Design the last bone of a robot finger. Its hinge axis is the datum, z toward the tip, palm toward -y; mm. 1,200 a year.

1. Hinge: a 2 mm pin through the previous link's tongue, which is 9.1 wide over its bushes and 3.2 in radius; rubber on its palm side, 8.4 wide, reaches 4.05 from the axis. Range 0 to 81°.
2. A coupler turns it by a 2 mm pin at y 4.2, z -2.7, fitted from the side. The coupler's fork is 3.6 inside and 7.2 outside.
3. A spring round the hinge presses a leg backward against the link at y 3.5, z 1.8.
4. A rubber pad, bonded on, forms the palm side and the end.
5. Under the pad lies a touch array, 6.8 wide, from z 13.3 to 24.3. Its flex, 1.3 wide, runs to the previous link and needs R 5 where it moves.
6. Load: 10 N on the pad at z 22.
7. The finger is 16 wide, from y -3.9 to 15.7. Length up to 33.

Fork, stem and pad core have to keep their places to a few hundredths, so the link is milled in one piece from 7075.

The fork is 9.2 mm wide inside, which leaves 0.05 mm on each side of the bushes. Its hinge hole is reamed to 1.98 mm for a press fit. It is blind at one end.

The fork's roof, at z = 4.2, clears the tongue's rubber by 0.15 mm, but not in the corner away from the flex's slot. There the radius of 1.3 mm brings the roof down to 2.9 + √(1.3² − 0.9²) = 3.84 mm at the rubber's edge, x = 4.2, and the rubber rubs by up to 0.21 mm as the joint bends. As drawn, the part misses this need: the fork's upper inner corners must be cut to R 0.5, with a mill that enters between the cheeks from their open end. The roof then lies at 4.19 mm there, 0.14 mm clear.

Between the fork's cheeks a stem 3.4 mm wide enters the coupler with 0.1 mm a side. The load of 10 N × 22 mm acts on a pin whose lever about the hinge falls to 3.6 mm at full bend, so the coupler pushes with up to 61 N, or 9 MPa in the stem's bore. A slot in one cheek lets that pin in from the side. The stem's front face, at y = 3.5, takes the spring's leg.

Under the pad a core 8.4 mm wide carries the array. Slots lead the flex back to y = 12.5, where its free bend has room.

CAD program (CadQuery, mm):

```python
"""Fingertip link."""

import math
import cadquery as cq

PIN = 2  # the hinge pin and the coupler's pin
TIGHT = 0.02
PRESS, RUN = PIN - TIGHT, 2.03  # reamed holes: tight on a dowel, and running on it
POINT = 0.3  # a drill's point, in diameters
ARRAY_HALF = 3.4
TIP_LENGTH = 29.8
HALF = 8
FORK = 4.6
TONGUE_R = 3.2
PIN_FLOOR = 6.7  # where the hinge pins' blind holes end
TIP_PIN = (4.2, -2.7)
PIN_EYE = 1.7
STEM, CHEEK = 1.7, 3.6  # half widths of this link's stem and of the coupler's fork
TIP_WINDOW = 4.3
STEM_FACE = 3.5
LOOP_R, LOOP_BACK, LOOP_Z = 1.3, 12.5, (7.6, 13.2)  # the flex's slot in the tip: half width, back, and how high it is cut from the fork and from the front
TIP_ROWS = [(TIP_WINDOW, 8, 8, 3.9, 15.7, 4.5, 4.5, 4.5, 3.5), (12, 8, 8, 4, 15.6, 5, 5, 5, 4.8), (19, 7.9, 7.9, 3.2, 14.8, 6, 6, 6, 6.2),
            (23, 7.5, 7.5, 1.9, 13.9, 6.3, 6.3, 6.3, 6.5), (26, 6.4, 6.4, 0.2, 12.7, 5.8, 5.8, 5.8, 5.7), (28.3, 4.4, 4.4, -2.2, 10.8, 4, 4, 4, 3.8),
            (29.4, 2.5, 2.5, -4.2, 9, 2.2, 2.2, 2.2, 2), (TIP_LENGTH, 0.9, 0.9, -5.7, 7.5, 0.7, 0.7, 0.7, 0.7)]
TIP_PAD_EDGE = [(-7, 5.2), (-1, 5.2, 5), (5.5, 11.5, 11), (7.5, 23, 12), (10.5, 32), (-7, 32)]
CORE_HALF, CORE_FRONT = 4.2, -1


def pad(half, *corners):
    """A profile through corners (y, z), extruded from -half to half along x and rounded where a radius follows."""
    body = cq.Workplane("YZ", origin=(-half, 0, 0)).polyline([c[:2] for c in corners]).close().extrude(2 * half)
    for y, z, r in [c for c in corners if len(c) > 2]:
        body = body.edges(cq.selectors.NearestToPointSelector((0, y, z))).fillet(r)
    return body


def evenly(rows, count):
    """Rows at even steps on curves that pass through the given ones and never overshoot them."""
    steps = [math.hypot(b[0] - a[0], max(abs(v - u) for u, v in zip(a[1:5], b[1:5]))) for a, b in zip(rows, rows[1:])]
    rates = [[(v - u) / h for u, v in zip(a, b)] for a, b, h in zip(rows, rows[1:], steps)]
    slopes = [rates[0], *([2 * p * q / (p + q) if p * q > 0 else 0 for p, q in zip(a, b)] for a, b in zip(rates, rates[1:])), rates[-1]]
    for i in range(count):
        s, k = i * sum(steps) / (count - 1), 0
        while k < len(steps) - 1 and s > steps[k]:
            s, k = s - steps[k], k + 1
        t, h = s / steps[k], steps[k]
        yield [(1 + 2 * t) * (1 - t) ** 2 * a + t * (1 - t) ** 2 * h * p + t * t * (3 - 2 * t) * b + t * t * (t - 1) * h * q
               for a, b, p, q in zip(rows[k], rows[k + 1], slopes[k], slopes[k + 1])]


def ring(z, left, right, front, back, across, deep, right_r, back_r):
    """One section of a sculpted body: four quarter ellipses between straight sides."""
    corners = [(-left, -front, (0, deep), (across, 0)), (right, -front, (-right_r, 0), (0, right_r)), (right, back, (0, -back_r), (-back_r, 0)), (-left, back, (back_r, 0), (0, -back_r))]
    bends = [[cq.Vector(x + a[0] * s + b[0] * t, y + a[1] * s + b[1] * t, z) for s, t in ((1, 0), (0.448, 0), (0, 0.448), (0, 1))] for x, y, a, b in corners]
    edges = []
    for bend, following in zip(bends, bends[1:] + bends[:1]):
        edges += [cq.Edge.makeBezier(bend), cq.Edge.makeLine(bend[-1], following[0])]
    return cq.Wire.assembleEdges(edges)


def sculpted(rows, count):
    """A smooth solid through rows."""
    return cq.Workplane(obj=cq.Solid.makeLoft([ring(*row) for row in evenly(rows, count)]))


# the fork
tip = cq.Workplane(obj=cq.Solid.extrudeLinear(ring(*TIP_ROWS[0]), [], cq.Vector(0, 0, -TIP_WINDOW - TONGUE_R)))
tip = tip.intersect(pad(HALF + 1, (-3.3, -TONGUE_R, 3.1), (17, -TONGUE_R), (17, TIP_WINDOW + 1), (-4.9, TIP_WINDOW + 1), (-3.3, 0.5)))
tip = tip.cut(
    cq.Workplane("XY")
    .box(2 * FORK, 23, TIP_WINDOW - 0.1 + 6, centered=(True, False, False))
    .edges("|Y").fillet(1.3)
    .translate((0, -6, -6))
)

# the dome and its core
tip = tip.union(sculpted(TIP_ROWS, 18))
tip = tip.cut(pad(HALF + 1, *TIP_PAD_EDGE))
tip = tip.union(pad(CORE_HALF, (CORE_FRONT, TIP_WINDOW), (10, TIP_WINDOW), (10, 25), (3.9, 25, 2), (CORE_FRONT, 19, 2)))  # under the pad

# the stem and the coupler's place
tip = tip.union(pad(STEM, (STEM_FACE, -2), (6.6, -2, 2), (6.6, TIP_WINDOW + 1), (STEM_FACE, TIP_WINDOW + 1)))
tip = tip.union(cq.Workplane("YZ", origin=(-STEM, *TIP_PIN)).circle(PIN_EYE).extrude(2 * STEM))
tip = tip.cut(
    cq.Workplane("XY")
    .box(2 * (CHEEK + 0.1), 8, 5.8, centered=(True, False, False))
    .edges("|Y").fillet(1.3)
    .translate((0, 9, 0))
)
tip = tip.cut(
    cq.Workplane("YZ", origin=(FORK, 0, 0))
    .center(TIP_PIN[0], (TIP_PIN[1] - 6) / 2)
    .slot2D(TIP_PIN[1] + 6 + 2 * 1.3, 2 * 1.3, 90)
    .extrude(HALF - FORK)
)  # the coupler's pin goes in here
tip = tip.cut(cq.Workplane("YZ", origin=(-STEM, *TIP_PIN)).circle(RUN / 2).extrude(2 * STEM))

# the hinge pin's blind hole, with the drill's point
tip = tip.cut(
    cq.Workplane("XY")
    .polyline([(HALF, 0), (HALF, PRESS / 2), (-PIN_FLOOR, PRESS / 2), (-PIN_FLOOR - POINT * PRESS, 0)])
    .close()
    .revolve(360, (0, 0), (1, 0))
)

tip = tip.cut(
    cq.Workplane("XY", origin=(0, 0, TONGUE_R))
    .center(0, CORE_FRONT - 1.05)
    .slot2D(2 * (ARRAY_HALF - 0.5 + 1.05), 2 * 1.05)
    .extrude(LOOP_Z[0] - TONGUE_R)
)  # the touch array is threaded through here

x = -STEM - 0.1 - LOOP_R  # its flex bends in this slot
loop_front, loop_bottom = CORE_FRONT - 0.8 - LOOP_R, LOOP_Z[0] - LOOP_R
tip = tip.cut(
    cq.Workplane("XY", origin=(0, 0, TONGUE_R))
    .center(x, (loop_front + LOOP_BACK) / 2)
    .slot2D(LOOP_BACK - loop_front, 2 * LOOP_R, 90)
    .extrude(LOOP_Z[0] - TONGUE_R)
)
tip = tip.cut(
    cq.Workplane("XZ", origin=(0, LOOP_BACK, 0))
    .center(x, (loop_bottom + LOOP_Z[1]) / 2)
    .slot2D(LOOP_Z[1] - loop_bottom, 2 * LOOP_R, 90)
    .extrude(LOOP_BACK - CORE_FRONT + 1)
)

result = tip
```
